- Four of these hold an upright mast to a robot's deck, one on each face of the mast.
- Datum: the corner where mast face and deck meet, at mid-width.
- Mast: 30 square aluminium profile with an 8.2 mm slot up the middle of each face, for an M6 slot nut at any height.
- Deck: an M6 screw goes down 35 from the mast's face. Its place may be out by 1 mm.
- Load: 42 N m at the mast's root, from someone pushing the tower; at worst 420 N of pull at one deck screw.
- The foot must also earth the mast.
- Room: ballasts stand 62 from the mast's face. The feet on neighbouring faces meet if they are wider than 30.
- Quantity: 80 a year.

An L-shaped bracket does it, milled from 6061 and left bare so that it conducts. At 80 a year a die for a special section is not worth having.

Both legs are 51 long, 8 thick and 26 wide, which leaves neighbouring feet clear of each other and 11 mm free before the ballasts. The height of the slot nut is mine to choose, so I put it at 35, like the deck screw. The foot is then the same either way round, and one jig drills both holes. They are 8 mm for an M6 screw, which gives the 1 mm of play, and washers cover them.

A sloped gusset, 10 mm on each leg, fills the corner and blends into the legs with 6 mm radii, which a 12 mm cutter leaves. The plain leg begins 14.5 mm from the screw. There 420 N × 14.5 mm on 26 x 8 is about 22 N/mm², far below the alloy's yield.

The model, in FreeCAD:

```python
"""Mast foot."""

import math
import FreeCAD as App
import Part
from FreeCAD import Vector

FOOT_L, FOOT_W, FOOT_T, FOOT_GUSSET, FOOT_FILLET, FOOT_HOLE = 51, 26, 8, 10, 6, 35
FOOT_BORE = 8

root = FOOT_T + FOOT_GUSSET


def foot_section():
    points = [(0, 0), (FOOT_L, 0), (FOOT_L, FOOT_T), (root, FOOT_T), (FOOT_T, root), (FOOT_T, FOOT_L), (0, FOOT_L), (0, 0)]
    return Part.Face(Part.makePolygon([Vector(x, -FOOT_W / 2, z) for x, z in points]))


foot = foot_section().extrude(Vector(0, FOOT_W, 0))

# the two edges across the foot where the gusset meets the legs
gusset_edges = [
    e for e in foot.Edges
    if abs(e.CenterOfMass.y) < 1e-6
    and math.isclose(e.CenterOfMass.x + e.CenterOfMass.z, root + FOOT_T)
]
foot = foot.makeFillet(FOOT_FILLET, gusset_edges)

holes = [
    Part.makeCylinder(FOOT_BORE / 2, FOOT_T + 2, Vector(FOOT_HOLE, 0, -1), Vector(0, 0, 1)),
    Part.makeCylinder(FOOT_BORE / 2, FOOT_T + 2, Vector(-1, 0, FOOT_HOLE), Vector(1, 0, 0)),
]
foot = foot.cut(holes)

result = foot
Part.show(result)
```
